- The body of a tabletop charcoal grill: it holds a water bath, carries the fire bowl and the cooking net, and lets in air.
- Datum: its axis and its underside, which rests on a wooden floor inside a frame 197 mm square and 9 mm high.
- Fire bowl, 2.0 kg: stands on three curved feet, radius 71.75 to 76.25 mm, 36 degrees each. Above the feet, its grate's underside is at 70 mm and its 220 mm flange tops out at 126 mm. It must be guided to the centre and stay 5 mm off the wall.
- Nets: 245 to 247 mm across, 3 mm rim wire, dropped in from above and held sideways.
- Two handle plates, left and right, curved to radius 120 mm. Each has two 3.2 mm holes 10 mm apart, 110 mm up, and pulls up with 100 N.
- Water: 1 litre or more, 15 mm below any opening. Overflow must come before the grate.
- Air: 3,500 mm² or more.
- The press has no indexing tool for piercing a side wall.
- 20,000 a year.

A water bath under a fire should have no seam, so the whole body is drawn from one disc of 1.2 mm aluminium 3003, in three stages, and its wall is taken as H14 afterwards. The wall never narrows toward the mouth.

The floor's middle is raised 15 mm. Its sloping flank leads the feet into the ring round it, and the flange then clears the wall by 8.8 mm. The foot is 185 mm across at the base, which leaves play in the frame.

Eighteen ovals of 25 × 12 mm give 4,240 mm² of air. Their lowest edge is at 64 mm, below the grate at 71 mm, so they are also the overflow. Filled to 49 mm, the bowl holds 1.2 litres. The ovals are routed after drawing, since the press can't index round the wall.

Near the top the wall steps out from a 238 mm bore to 249.2 mm, and the nets rest on that step. The edge is rolled into a 5.4 mm bead, which stiffens the mouth and hides the cut edge.

The model, in CadQuery:

```python
"""Outer bowl."""

from math import cos, degrees, radians, sin, tan
import cadquery as cq

BOWL_D, BOWL_H, BEAD_D = 260, 140, 5.4
BEAD_CURL = 300  # the cut edge is rolled under until it meets the collar
SHEET = 1.2
BOSS_R, BOSS_TOP_R, BOSS_H, BOSS_FILLET = 70, 60, 15, 3  # the floor's raised middle stands off the wood and centres the legs
BASE_R, BASE_FILLET = 92.5, 4
FOOT_R, FOOT_H, FOOT_FILLET = 96.5, 30, 3
BELLY_R, BELLY_Z, BELLY_FILLET = 114, 47, 60
WALL_ANGLE = 4.3
SEAT_Z, SEAT_BEND = 131.5, 1.2  # the shoulder takes round replacement nets of 245 to 247
COLLAR_R = BOWL_D / 2 - BEAD_D + SHEET
VENT_GROUPS, PETAL_L, PETAL_W = 6, 25, 12
PETALS = [(0, 84, 90), (20.5, 71.5, 24), (-20.5, 71.5, -24)]  # across, height, lean
EYE_Z = 120
EYE_T = 2.5
PLATE_R = 120  # the plate is curved to lie on the wall
RIVET_HOLE = 3.2
RIVET_PITCH, RIVET_DROP = 10, 10
RIVET_GRIP = EYE_T + SHEET


def wall_r(z):
    return BELLY_R + (z - BELLY_Z) * tan(radians(WALL_ANGLE))


EYE_SEATS = [
    cq.Location((0, 0, 0), (0, 0, 1), turn) * cq.Location((wall_r(EYE_Z), 0, EYE_Z), (0, 1, 0), WALL_ANGLE)
    for turn in (0, 180)
]
RIVET_TURN = degrees(RIVET_PITCH / 2 / PLATE_R)
RIVET_SPOTS = [
    cq.Location((-PLATE_R, 0, -RIVET_DROP), (0, 0, 1), side * RIVET_TURN)
    * cq.Location((PLATE_R + EYE_T, 0, 0), (0, 1, 0), 90)
    for side in (-1, 1)
]


def bends(corners, radii, shift):
    """Start, middle and end of the arc at each inner corner, moved to the left of the path by shift."""
    points = [cq.Vector(x, z, 0) for x, z in corners]
    arcs = []
    for before, corner, after, radius in zip(points, points[1:], points[2:], radii):
        a, b = (corner - before).normalized(), (after - corner).normalized()
        left_a, left_b = cq.Vector(-a.y, a.x, 0), cq.Vector(-b.y, b.x, 0)
        reach = radius if a.cross(b).z > 0 else -radius
        centre = corner + (left_a + left_b) * (reach / (1 + left_a.dot(left_b)))
        arc = [centre + n * (shift - reach) for n in (left_a, (left_a + left_b).normalized(), left_b)]
        arcs.append([(p.x, p.y) for p in arc])
    return arcs


def bowl_shell():
    """The unpierced bowl: boss, water well, belly, wall, mesh seat and bead."""
    under, bead_z = SEAT_Z - SHEET, BOWL_H - BEAD_D / 2
    corners = [(0, BOSS_H), (BOSS_TOP_R, BOSS_H), (BOSS_R, 0), (BASE_R, 0), (FOOT_R, FOOT_H), (BELLY_R, BELLY_Z),
               (wall_r(under), under), (COLLAR_R, under), (COLLAR_R, bead_z)]
    radii = [BOSS_FILLET, BOSS_FILLET + SHEET, BASE_FILLET, FOOT_FILLET, BELLY_FILLET, SEAT_BEND, SEAT_BEND + SHEET]

    def bead_point(r, angle):
        return (BOWL_D - BEAD_D) / 2 + r * cos(radians(angle)), bead_z + r * sin(radians(angle))

    bead_r = BEAD_D / 2
    middle, end = 180 - BEAD_CURL / 2, 180 - BEAD_CURL

    # underside, from the axis out to the collar
    profile = cq.Workplane("XZ").moveTo(0, BOSS_H)
    for start, mid, stop in bends(corners, radii, 0):
        profile = profile.lineTo(*start).threePointArc(mid, stop)
    # bead
    profile = (
        profile.lineTo(COLLAR_R, bead_z)
        .threePointArc(bead_point(bead_r - SHEET, middle), bead_point(bead_r - SHEET, end))
        .lineTo(*bead_point(bead_r, end))
        .threePointArc(bead_point(bead_r, middle), (COLLAR_R - SHEET, bead_z))
    )
    # inside, back to the axis
    for start, mid, stop in reversed(bends(corners, radii, SHEET)):
        profile = profile.lineTo(*stop).threePointArc(mid, start)
    return profile.lineTo(0, BOSS_H + SHEET).close().revolve(360, (0, 0, 0), (0, 1, 0))


bowl = bowl_shell()

petals = cq.Workplane("XZ")
for across, height, lean in PETALS:
    petals = petals.moveTo(across, height).ellipse(PETAL_L / 2, PETAL_W / 2, rotation_angle=lean)
petals = petals.extrude(BOWL_D / 2)
for group in range(VENT_GROUPS):
    bowl = bowl.cut(petals.rotate((0, 0, 0), (0, 0, 1), group * 360 / VENT_GROUPS))

rivet = cq.Workplane("XY").circle(RIVET_HOLE / 2).extrude(-2 * RIVET_GRIP).val()
for seat in EYE_SEATS:
    for spot in RIVET_SPOTS:
        bowl = bowl.cut(cq.Workplane(obj=rivet.moved(seat * spot)))

result = bowl
```
